Four of these in each RJ45 plug link a circuit board to the jack's springs: 1,200,000 a year. Heights are measured up from the mating face, y back from the front of the plug's plastic nose, in mm.

- The jack's spring wipes the underside and the front corner, 750 times, and pushes upward.
- Plastic slot: 0.6 wide, open in front and below, with a floor 0.6 above the mating face. A pocket at the front, as far back as y 1.15, is 1.62 high.
- A passage of 0.5 × 0.72 leads up from the slot's floor to height 2.22, centred at y 4.7. The part goes in from below and must hold itself there until it is soldered.
- Board: underside at 4.02, top at 4.82, plated hole 0.7 at y 4.7.
- Current: 1.5 A.

Wear, spring pressure and 1.5 A point to phosphor bronze with gold over nickel. At this number it is stamped from 0.4 strip, and the flat blank is the finished shape, so nothing is bent.

The outline is an open loop. Its lower bar is 0.6 deep and lies against the slot's floor, so the plastic takes the jack's push, not the solder. Both lower corners have a 0.6 radius; the front one lets the jack's spring ride on without scraping. A short toe turns up into the front pocket.

The rear leg is 0.4 × 0.6: 1.5/0.24 = 6.3 A/mm². Two tangs make it 0.8 across in the 0.72 passage, so each bites 0.04. They taper upward, so the leg goes in easily and resists being drawn out.

The leg's diagonal is 0.72, so its corners just grip the 0.7 hole. It ends 0.2 above the board for the solder.

The part in OpenSCAD (millimetres):

```openscad
// Short contact.

$fn = 96;

CONTACT_H = 6.02;
TOP = 9.3;
PLAY = 0.1;
EDGE_R = 0.3;
ROOF_Z = 8.3;
PIN_W = 0.6;
FOIL_T = 0.2;
FOIL_Z = ROOF_Z - FOIL_T;
CONTACT_Y = 0.45;
CONTACT_Z = TOP - CONTACT_H;
CONTACT_T = 0.4;
CONTACT_ROWS = [4.7, 6.0];
PIN_OUT = 0.2;  // the pins stand out of the board
TANG = 0.1;
TANG_L = 0.7;
SLOT_Z = 4.9;
NOSE_R = 0.6;
COMB_Z = 5.5;

// A plug contact's loop in the flat, with a tang on each edge of its rear leg: u back from its front, v up from its mating face.
// Each corner is [u, v] or, if rounded, [u, v, radius].
function contact_outline(row) =
    let (
        back = row - CONTACT_Y + PIN_W / 2,
        tip = FOIL_Z + PIN_OUT - CONTACT_Z,
        tang = COMB_Z - CONTACT_Z - TANG_L - EDGE_R,
        front = back - PIN_W,
        toe = SLOT_Z - CONTACT_Z - PLAY
    )
    [
        [0, 0, NOSE_R], [back, 0, NOSE_R],
        [back, tang], [back + TANG, tang], [back, tang + TANG_L],
        [back, tip, 0.25], [front, tip, 0.25],
        [front, tang + TANG_L], [front - TANG, tang], [front, tang],
        [front, PIN_W, PLAY], [PIN_W, PIN_W, PLAY],
        [PIN_W, toe, 0.25], [0, toe, 0.25]
    ];

function xy(c) = [c[0], c[1]];
function unit(v) = v / norm(v);

// Points of the arc of radius r that rounds corner p between its neighbours a and b.
function corner_arc(a, p, b, r) =
    let (
        to_a = unit(a - p),
        to_b = unit(b - p),
        half = acos(to_a * to_b) / 2,
        centre = p + unit(to_a + to_b) * r / sin(half),
        start = p + to_a * r / tan(half) - centre,
        from = atan2(start[1], start[0]),
        sweep = sign(cross(p - a, b - p)) * (180 - 2 * half),
        steps = ceil($fn * abs(sweep) / 360)
    )
    [for (i = [0 : steps]) centre + r * [cos(from + sweep * i / steps), sin(from + sweep * i / steps)]];

function rounded(corners) =
    let (n = len(corners))
    [
        for (i = [0 : n - 1])
            let (c = corners[i])
            each len(c) > 2
                ? corner_arc(xy(corners[(i + n - 1) % n]), xy(c), xy(corners[(i + 1) % n]), c[2])
                : [c]
    ];

corners = contact_outline(CONTACT_ROWS[0]);
thickness = CONTACT_T;

module blank() {
    linear_extrude(height = thickness)
        polygon(rounded(corners));
}

blank();
```
